- Job: carry a robot's wrist from its elbow, with the axes at both ends kept parallel.
- Datum: the elbow end, z along the axis. The other end lies at z 243.
- Ø69.9 spigots reach 25 mm into both ends and are bonded there with epoxy.
- Each spigot carries a Ø3 dowel, 3 mm inside the end, standing out to radius 36. The two dowels are in line.
- Outside, it runs flush with Ø75 neighbours; a rubber ring presses on each end face.
- Supply and bus wires pass through; the spigots leave openings of Ø56 and Ø46.
- Loads: 300 N m of bending at the elbow end, 50 N m of twist.
- Splash and dust. We need 2,000 a year.

Drawn 6061-T6 tube already has nearly the right shape, so the lathe only faces it and bores the ends.

It is Ø75 outside and Ø68 inside. The ends are bored to Ø70 for 25 mm, and the shoulder behind meets the spigot's tip, which sets the length. Taken alone, without the spigot's help, the Ø70 section bends at 300,000 / 9,990 = 30 MPa. That is low for this alloy.

The bond is 0.05 mm thick all round. Twist loads it with 50,000 / (2π × 35² × 25) = 0.26 MPa. Bending loads it far more: at the elbow end, the shear along the axis reaches 300,000 / (π × 35² × 25) = 3.1 MPa at the top and bottom of the bend. Structural epoxy takes about 15 MPa on clean, roughened aluminium, so the bond holds.

Glue can't set the angle, so each end has a keyway for its dowel, 3.04 mm wide and 5.5 mm long. It is cut 1.5 mm deep for a dowel that stands 1 mm proud, which leaves 1 mm of wall. Both keyways are milled in line, and that keeps the two axes parallel.

CAD program (CadQuery, mm):

```python
"""Forearm tube. Two keyways in line keep J4's axis parallel to J3's."""

import cadquery as cq

FOREARM = 376
NECK_D = 75
PORT = 48
FIT = 0.04
LEAD_IN = 0.5
ELBOW_REACH = 72
FORE_BORE = 68
FORE_SEAT_D = 70
FORE_LAP = 25
KEY_D = 3
KEYWAY_DEPTH = 1.5
KEYWAY_LENGTH = 5.5
TRIM_W = 6.5
FORE_LENGTH = FOREARM - ELBOW_REACH - PORT - 2 * TRIM_W

tube = (
    cq.Workplane("XY")
    .circle(NECK_D / 2)
    .circle(FORE_BORE / 2)
    .extrude(FORE_LENGTH)
    .faces(">Z").workplane()
    .circle(FORE_SEAT_D / 2)
    .cutBlind(-FORE_LAP)
    .faces("<Z").workplane()
    .circle(FORE_SEAT_D / 2)
    .cutBlind(-FORE_LAP)
)
tube = tube.faces("<Z or >Z").edges(cq.selectors.RadiusNthSelector(0)).chamfer(LEAD_IN)
tube = tube.faces("<Z or >Z").edges(cq.selectors.RadiusNthSelector(-1)).chamfer(0.3)

keyway = (
    cq.Workplane("XY")
    .box(2 * KEYWAY_DEPTH, KEY_D + FIT, KEYWAY_LENGTH, centered=(True, True, False))
    .edges("|Z").fillet(1)
    .translate((FORE_SEAT_D / 2, 0, 0))
)

result = tube.cut(keyway).cut(keyway.translate((0, 0, FORE_LENGTH - KEYWAY_LENGTH)))
```
